End wall of a rack of eleven shelves for small medicine bins. Depths run from the shelves' front edge towards the cabinet's flank, heights from the building floor.

- Cabinet floor at 103 mm, roof rail's underside at 2,008.8. The rail covers depths from 146 up. Leave about 4 mm there for shims.
- Shelf tops at 330 and every 135 above. Each shelf's end is folded down, with 3.3 mm rivet holes 8 below its top at depths 30 and 127.2.
- M5 threads in the floor at depths 35 and 130, and in the roof rail at 156, all 17 mm in from this wall towards the bins.
- An electrics panel is screwed on behind this wall, M5, at depth 156, heights 784.4 and 1,324.4. It weighs about 10 kg with its units, and a cabinet post carries its far edge, so about 50 N hangs here.
- Ten other uprights share the load; this one takes half a bin, 6 N, a shelf.
- 150 a year.

Eleven shelves at 6 N and the panel's 50 N put only 116 N on this wall, so its real work is to set the shelves' heights and tie the rack to floor and roof.

A single 1.5 mm galvanised sheet does it, 164 deep and 1,901.8 high, which leaves the 4 mm for shims. A strip 1.9 m tall would buckle easily by itself, but a shelf holds it every 135 mm, and the lowest is 227 mm above the cabinet's floor. Over that longest loaded length it stands π² x 210,000 x 46 / 227² = 1.9 kN.

Laser cutting places all 22 rivet holes in one go, so the sheet is its own assembly gauge. Top and bottom are folded 30 mm inwards as feet, under and over the bins, with 5.5 mm holes for two screws below and one above. Two more 5.5 mm holes take the electrics panel. Riveting and screwing leave the zinc whole, so it needs no paint.

The part in build123d (millimetres):

```python
"""Shallow rack rear end, drawn about its middle height, which stands 1,053.9 mm above the building floor.
x is the depth from the shelves' front edge; y runs from the wall's inner face towards the bins."""

import math
from build123d import *

RIGHT = (1, 0, 0)
FRONT = (0, -1, 0)
REAR = (0, 1, 0)
UP = (0, 0, 1)
SIDES = (-1, 1)
CLEAR = {3: 3.4, 4: 4.5, 5: 5.5, 6: 6.6, 8: 9, 10: 11}
HEIGHT = 2050
SKIN_T = 1.2
TUBE = 40
BASE_H = 60
BASE_Z, FLOOR_T = 40, 3
BASE_TOP = BASE_Z + BASE_H
FLOOR_Z = BASE_TOP + FLOOR_T
ROOF_Z = HEIGHT - SKIN_T - TUBE
POST_MID = (ROOF_Z + BASE_TOP) / 2
ROOM_H, ROOM_MID = ROOF_Z - FLOOR_Z, (ROOF_Z + FLOOR_Z) / 2
HEAD_ROOM = 4  # the wall is this much shorter than the room between floor and roof rail
AISLE_X = -46
BINS = {"Small": (130, 100, 175), "Medium": (150, 100, 275), "Large": (250, 140, 275)}
AISLE_W = 376
BIN_OVERHANG = 20
RACK_END_T = 1.5
RACK_FOOT = 30
RACK_OUT_X, RACK_ROOF_X, RACK_SCREW_Y, RACK_SCREW_X = 418, 410, 17, (35, 130)
RIVET_HOLE = 3.3
RIVET_IN = 30
RIVET_OFF = 8
RACK_BACK = 2.2
RACK_H, RACK_MID = ROOM_H - HEAD_ROOM, ROOM_MID - HEAD_ROOM / 2
ROWS = {"Small": (-1, 330, 135, 11, 10), "Large": (1, 330, 195, 4, 6), "Medium": (1, 1125, 135, 5, 9)}
SHELF_X = {side: AISLE_X + side * (AISLE_W / 2 + BIN_OVERHANG) for side in SIDES}
LIFT_BELT_X = 260
PILLOW_H = 30.2
SHAFT_Z = FLOOR_Z + PILLOW_H
PLATE_TAB_X = -RACK_ROOF_X
PLATE_SCREW_Z = [POST_MID + s * 270 for s in SIDES]


def at(x=0, y=0, z=0, way=UP, across=None):
    """A place whose z axis points the given way."""
    return Location(Plane((x, y, z), x_dir=across or (REAR if way[0] else RIGHT), z_dir=way))


def folded(line, t):
    """Section of a folded sheet: line runs along one face, the metal lies to its left, and the inside radius is t."""
    points = [Vector(*p) for p in line]
    ways = [(b - a).normalized() for a, b in zip(points, points[1:])]
    lefts = [Vector(-w.Y, w.X) for w in ways]
    edges, ends = [], []
    for off in (0, t):
        first = last = points[0] + lefts[0] * off
        for k in range(1, len(ways)):
            turn = math.atan2(ways[k - 1].cross(ways[k]).Z, ways[k - 1].dot(ways[k]))
            radius = 2 * t if turn > 0 else -t
            centre = points[k] - ways[k - 1] * abs(radius * math.tan(turn / 2)) + lefts[k - 1] * radius
            a, b, c = (centre + v * (off - radius) for v in (lefts[k - 1], (lefts[k - 1] + lefts[k]).normalized(), lefts[k]))
            edges += [Edge.make_line(last, a), Edge.make_three_point_arc(a, b, c)]
            last = c
        ends.append((first, points[-1] + lefts[-1] * off))
        edges.append(Edge.make_line(last, ends[-1][1]))
    return Face(Wire(edges + [Edge.make_line(a, b) for a, b in zip(*ends)]))


def shelf_depth(size):
    return BINS[size][2] - BIN_OVERHANG + RACK_BACK


def end_rivet_x(size):
    return RIVET_IN, shelf_depth(size) - RIVET_IN


def end_rivets(side):
    """Where the shelves are riveted to a rack's end: from the shelves' front, and from its middle height."""
    return [(x, lowest + k * pitch - RIVET_OFF - RACK_MID) for size, (on, lowest, pitch, rows, _) in ROWS.items() if on == side for k in range(rows) for x in end_rivet_x(size)]


side = -1
end = 1

h, t, front, way = RACK_H / 2, RACK_END_T, abs(SHELF_X[side]), -side * end
line = [(way * y, z) for y, z in ((RACK_FOOT, h), (-t, h), (-t, -h), (RACK_FOOT, -h))]
with BuildPart() as sheet:
    extrude(Plane.YZ * folded(line[::way], t), amount=RACK_OUT_X - front, dir=RIGHT)
    with Locations(*[(x, way * RACK_SCREW_Y, -h) for x in RACK_SCREW_X], (RACK_ROOF_X - front, way * RACK_SCREW_Y, h)):
        Hole(CLEAR[5] / 2, 5)
    with Locations(*[at(x, 0, z, FRONT) for x, z in end_rivets(side)]):
        Hole(RIVET_HOLE / 2, 5)
    if side > 0:
        with Locations(at(LIFT_BELT_X - front, 0, SHAFT_Z - RACK_MID, FRONT)):
            Hole(20 / 2, 5)  # not in this wall: only the opposite rack's ends let a drive shaft through
    elif end > 0:
        with Locations(*[at(-PLATE_TAB_X - front, 0, z - RACK_MID, FRONT) for z in PLATE_SCREW_Z]):
            Hole(CLEAR[5] / 2, 5)  # for the electrics plate

result = sheet.part
```
